This part joins a robot arm to a flat steel deck and lets its cable in from the side. Heights count from the deck, angles from one deck bolt. Below are four M8 threads on a 132 mm circle and two 8 mm pins at 58 mm radius, at 135° and 315°. Above, at 20.2 mm, sits the first joint's 116 mm flange, with a 93.9 mm spigot 4.5 mm deep, a hub reaching 12.5 mm down and twelve M4 screws on a 103 mm circle, one of them at 0°. Their heads pass keyholes in the flange, which then turns 10° under them as a bayonet, so an M3 screw at 105° must lock the spigot. A 7.5 mm cable enters at 45° through an M12 × 1.5 gland, 15 mm across flats, its axis 9 mm up. An M5 earth stud is needed inside. The joint can tilt or twist the part with 182 N m. Workshop air, 500 a year.

Nearly every face here is round, so I turn the foot from 6061-T6, then mill the bolt seats and the cable notch, drill and anodise. The coat insulates, so I mask the floor round the earth stud, the upper face, which carries the earth on into the joint, and the gland's thread and seat, which take the cable's screen.

It is a shallow pot. The 94 mm bore takes the spigot and leaves an 11 mm wall to the 116 mm outside, enough for the M4 threads, 8.6 mm deep. A 2.5 mm floor with a 56 mm opening carries the earth stud.

Outside, a 149 mm skirt, 7 mm thick, takes the deck bolts. At 182 N m each bolt is pulled with 4 × 182 / (4 × 0.132) = 1.4 kN, little for an M8. The seats for the heads stop 0.5 mm short of the pot's wall.

At 45° the skirt is cut away 28 mm wide and 15 mm high, down to the deck, because the gland's hexagon needs 8.7 mm below its axis. The gland sits midway between two flange screws, so its thread misses theirs.

The model, in FreeCAD:

```python
"""Foot."""

import FreeCAD as App
import Part
from FreeCAD import Vector
from math import cos, radians, sin

SHOULDER_HEIGHT = 89.2
LARGE = dict(
    d=116, out=69, flange=3.5, pilot=94, spigot=4.5, m=4, n=12, seam_circle=103, seam_screw=10, lock=3)
LEAD_IN = 0.4
FOOT_D, FOOT_SKIRT, FOOT_CIRCLE, FOOT_HOLE, FOOT_PIN = 149, 7, 132, 8.5, 8
FOOT_HEIGHT = SHOULDER_HEIGHT - LARGE["out"]
FOOT_PIN_ANGLES, FOOT_LOCK_ANGLE, OUTLET_ANGLE, OUTLET_Z, OUTLET_TOP, OUTLET_FLAT = (135, 315), 105, 45, 9, 15, LARGE["d"] / 2 + 0.05
FOOT_LEDGE = (56, 2.5)
FOOT_EARTH = (37, 160)
PITCH = {4: 0.7}
UP, DOWN = Vector(0, 0, 1), Vector(0, 0, -1)


def polar(r, angle, z=0):
    return Vector(r * cos(radians(angle)), r * sin(radians(angle)), z)


def spin(outside, inside):
    """Both contours are (diameter, z), rising."""
    points = [Vector(d / 2, 0, z) for d, z in outside + inside[::-1]]
    section = Part.Face(Part.makePolygon(points + points[:1]))
    return section.revolve(Vector(0, 0, 0), UP, 360)


def bore(at, out, d, depth):
    """at: its mouth; out: the direction out of the metal."""
    return Part.makeCylinder(d / 2, depth + 0.3, at - out * depth, out)


def blind_tap(at, out, d, depth):
    pitch = PITCH[d]
    core = Part.makeCylinder((d - pitch) / 2, 3 * pitch, at - out * (depth + 2 * pitch), out)
    return [bore(at, out, d, depth), core]


def seam_holes(s):
    depth = s["seam_screw"] - s["flange"] + 3 * PITCH[s["m"]]
    holes = []
    for k in range(s["n"]):
        angle = FOOT_LOCK_ANGLE + (k + 0.5) * 360 / s["n"]
        holes += blind_tap(polar(s["seam_circle"] / 2, angle, FOOT_HEIGHT), UP, s["m"], depth)
    # The lock screw's tip bears on the mate's spigot and keeps the bayonet from turning back.
    wall_thickness = (s["d"] - s["pilot"]) / 2
    lock_z = FOOT_HEIGHT + s["lock"] / 2 - s["spigot"]
    holes.append(bore(polar(s["d"] / 2, FOOT_LOCK_ANGLE, lock_z), polar(1, FOOT_LOCK_ANGLE), s["lock"], wall_thickness + 0.2))
    return holes


FOOT_OUTSIDE = [(FOOT_D - 1, 0), (FOOT_D, 0.5), (FOOT_D, FOOT_SKIRT), (FOOT_D - 3, FOOT_SKIRT + 1.5), (FOOT_CIRCLE, FOOT_SKIRT + 2),
                (LARGE["d"] + 6, FOOT_HEIGHT - 6.5), (LARGE["d"], FOOT_HEIGHT - 6), (LARGE["d"], FOOT_HEIGHT)]
FOOT_INSIDE = [(FOOT_LEDGE[0], 0), FOOT_LEDGE, (LARGE["pilot"], FOOT_LEDGE[1]), (LARGE["pilot"], FOOT_HEIGHT - LEAD_IN),
               (LARGE["pilot"] + 2 * LEAD_IN, FOOT_HEIGHT)]
FOOT_BOLT_ANGLES = (0, 90, 180, 270)
FOOT_HOLES = (seam_holes(LARGE)
              + [bore(polar(FOOT_CIRCLE / 2, angle, FOOT_SKIRT), UP, FOOT_HOLE, FOOT_SKIRT) for angle in FOOT_BOLT_ANGLES]
              + [bore(polar(FOOT_CIRCLE / 2 - 8, angle), DOWN, FOOT_PIN, 7) for angle in FOOT_PIN_ANGLES]
              + [bore(polar(OUTLET_FLAT, OUTLET_ANGLE, OUTLET_Z), polar(1, OUTLET_ANGLE), 12, 11.5)]
              + [bore(polar(*FOOT_EARTH, FOOT_LEDGE[1]), UP, 5, FOOT_LEDGE[1])])


def foot_bolt_seats():
    """Slots with a round inner end, open towards the rim."""
    r, x0, x1, z = 7.5, FOOT_CIRCLE / 2, FOOT_CIRCLE / 2 + 16, FOOT_SKIRT
    end = Part.Arc(Vector(x0, r, z), Vector(x0 - r, 0, z), Vector(x0, -r, z)).toShape()
    sides = Part.makePolygon([Vector(x0, -r, z), Vector(x1, -r, z), Vector(x1, r, z), Vector(x0, r, z)])
    seat = Part.Face(Part.Wire([end] + sides.Edges)).extrude(Vector(0, 0, FOOT_HEIGHT))
    return [seat.rotated(Vector(0, 0, 0), UP, angle) for angle in FOOT_BOLT_ANGLES]


def foot_outlet():
    notch = Part.makeBox(30, 28, OUTLET_TOP, Vector(OUTLET_FLAT, -14, 0))
    upright = [e for e in notch.Edges if e.BoundBox.ZLength > OUTLET_TOP / 2]
    return notch.makeFillet(4.5, upright).rotated(Vector(0, 0, 0), UP, OUTLET_ANGLE)


foot = spin(FOOT_OUTSIDE, FOOT_INSIDE)
foot = foot.cut(foot_bolt_seats())
foot = foot.cut(foot_outlet())
foot = foot.cut(FOOT_HOLES)

result = foot.removeSplitter()
Part.show(result)
```
